This piece starts the air cushion at the front of a cylinder. Near the end of the stroke it enters a lip seal in the cap and shuts the main air way.

Z = 0 is the end of the piston's hub, Z runs forward along the rod. The rod is 11.96 mm in diameter up to Z 3, where its shoulder stands, and 15.96 mm from there on. The shoulder's flat is 14.96 mm across. The hub's end has a recess for an O-ring round the rod, 15 mm across at its mouth, and bears only outside it. Piston and shoulder clamp this part with 5.6 kN, and the piston's push adds up to 1,257 N.

When the piston stops, the seal's lip is at Z 4.5 and the face of the rod's bush at Z 27. The stop can give another 1.3 mm. The seal suits a 20 mm shaft, and its lip is 19 mm wide when free. We want about 18 mm of cushioning, entered at up to 1 m/s. 3,000 a year, in greased air.

The seal sets the outside at 20 mm and the rod sets the inside, so the part becomes a thin cup over the rod with a flange at its foot.

The flange is 3 mm thick, has a 12.1 mm hole and fills the gap between piston and shoulder. The shoulder bears on (14.96² − 12.1²) × π/4 = 61 mm². Clamp and push together give 6,860 / 61 = 112 MPa, which 6061-T6 carries, and aluminium adds little moving mass. The hub bears only outside 15 mm, so the flange is sheared and bent too. The shear is 6,860 / (π × 15 × 3) = 49 MPa. The middles of the two bearing faces lie 2 mm apart, which bends the ring with 6,860 × 2 / (2π) = 2,180 N mm. At a yield stress of 276 MPa the flange alone would start to yield at 276 × 3.95 × 3² / 6 = 1,640 N mm, but the cup's wall has to turn with it. With the wall's first 3 mm the ring's section modulus is 48.5 / 3.51 = 13.8 mm³, and the stress about 2,180 / 13.8 = 158 MPa. The cup is bored to 16.1 mm, leaving a wall of about 2 mm behind the nose's taper.

At 24.5 mm long, the nose stops 2.5 mm short of the bush, or 1.2 mm when the stop gives. The last 3 mm taper to 17.4 mm, so the nose enters 0.8 mm inside the lip all round and spreads it gradually. Counted from where the taper reaches 19 mm, the lip rides on about 18 mm of sleeve.

It is turned from bar, with a small chamfer at the cup's mouth.

CAD program (build123d, mm):

```python
"""Front sleeve. Slides over the rod; its flange is clamped between the rod's shoulder and the piston."""

from build123d import *

SMALL_EDGE = 0.3
SLEEVE_D = 20
SLEEVE_FLANGE = 3
SLEEVE_LEAD = (17.4, 4)  # nose diameter: it enters 0.5 inside the lip with all play taken up; the 4 isn't used here, as FRONT_LEAD_L sets the taper's length
FRONT_SLEEVE_L, FRONT_LEAD_L = 24.5, 3  # its nose stays off the rod bush while the buffer gives
SLEEVE_HOLE, SLEEVE_CUP = 12.1, 16.1


def half_section(points, plane=Plane.XZ):
    """Half section of a round piece, from (diameter, height) points."""
    with BuildSketch(plane) as section:
        Polygon(*[(d / 2, z) for d, z in points], align=None)
    return section.sketch


FRONT_SLEEVE = [(SLEEVE_LEAD[0], FRONT_SLEEVE_L), (SLEEVE_D, FRONT_SLEEVE_L - FRONT_LEAD_L), (SLEEVE_D, 0)]

with BuildPart() as part:
    revolve(half_section([*FRONT_SLEEVE, (SLEEVE_HOLE, 0), (SLEEVE_HOLE, SLEEVE_FLANGE), (SLEEVE_CUP, SLEEVE_FLANGE),
                          (SLEEVE_CUP, FRONT_SLEEVE_L - SMALL_EDGE), (SLEEVE_CUP + 2 * SMALL_EDGE, FRONT_SLEEVE_L)]))

result = part.part
```
